- Seals and grips a round 7 mm power cable where it enters a motor's outlet.
- Datum: floor of the seat, on the cable's axis.
- Seat: a bore 9.0 across and 3.5 deep; the hole beyond its floor is 7.5.
- A nut screws over the outside. When it is home, a cone inside it starts 6.1 from the datum at 9.8 across, and narrows to 7.5 over the next 3.2.
- The cable must hold against a 40 N pull.
- Lint and dust outside, no oil; about 97 °C for long periods.
- It is pushed over the cable by hand.
- 20,000 a year.

The sleeve has to be tight in three places: on the cable, in the seat and under the cone. Its bore is 6.7, so a 7 mm cable stretches it by 0.3 and it stays put during assembly. The body is 9.5 across, which squeezes it 0.25 a side in the seat.

It is 8.3 long. The last 0.7 is a cone with the nut's own slope, 0.4 larger a side than the nut's cone at that depth. Tightening the nut therefore presses the nose inward onto the jacket. I expect it to hold over 50 N against the 40 asked, to be proved by a pull test.

EPDM keeps its spring at 97 °C for longer than NBR. It would swell in oil, but none is expected here. A plain ring with one short cone drops out of a simple press mould.

CAD program (CadQuery, mm):

```python
"""Power gland sleeve."""

import cadquery as cq

LEAD = 0.4
BOX_L = 18.5
GLAND_NECK_L = 1.5
GLAND_THREAD_L = 5.2
GLAND_BORE = 7.5
GLAND_SEAT_D = 9
GLAND_SEAT_L = 3.5
NUT_GAP = 1.2
NUT_BORE_L = 8.1
NUT_CONE_L = 3.2
SLEEVE_SQUEEZE, SLEEVE_SEAT_SQUEEZE, SLEEVE_STRETCH, SLEEVE_L = 0.4, 0.25, 0.3, 8.3  # in the cone and the seat, a side; its bore under the cable
GLAND_TIP = BOX_L / 2 + GLAND_NECK_L + GLAND_THREAD_L
POWER_CABLE_D = 7


def section(*points):
    """A half section, as (radius, z), to revolve about Z."""
    return cq.Workplane("XZ").polyline(points).close()


NUT_CONE = [(GLAND_SEAT_D / 2 + LEAD, NUT_BORE_L), (GLAND_BORE / 2, NUT_BORE_L + NUT_CONE_L)]
SLEEVE_FROM = GLAND_TIP - GLAND_SEAT_L - BOX_L / 2 - NUT_GAP  # its foot, from the nut's open end
cable_d = POWER_CABLE_D

(wide, cone_from), (narrow, cone_to) = NUT_CONE
slope, start = (wide - narrow) / (cone_to - cone_from), cone_from - SLEEVE_FROM
bore, rim, cone = (cable_d - SLEEVE_STRETCH) / 2, GLAND_SEAT_D / 2 + SLEEVE_SEAT_SQUEEZE, wide + SLEEVE_SQUEEZE
sleeve = section(
    (bore, 0),
    (rim, 0),
    (rim, start + (cone - rim) / slope),
    (cone - (SLEEVE_L - start) * slope, SLEEVE_L),
    (bore, SLEEVE_L),
).revolve(360, (0, 0, 0), (0, 1, 0))

result = sleeve
```
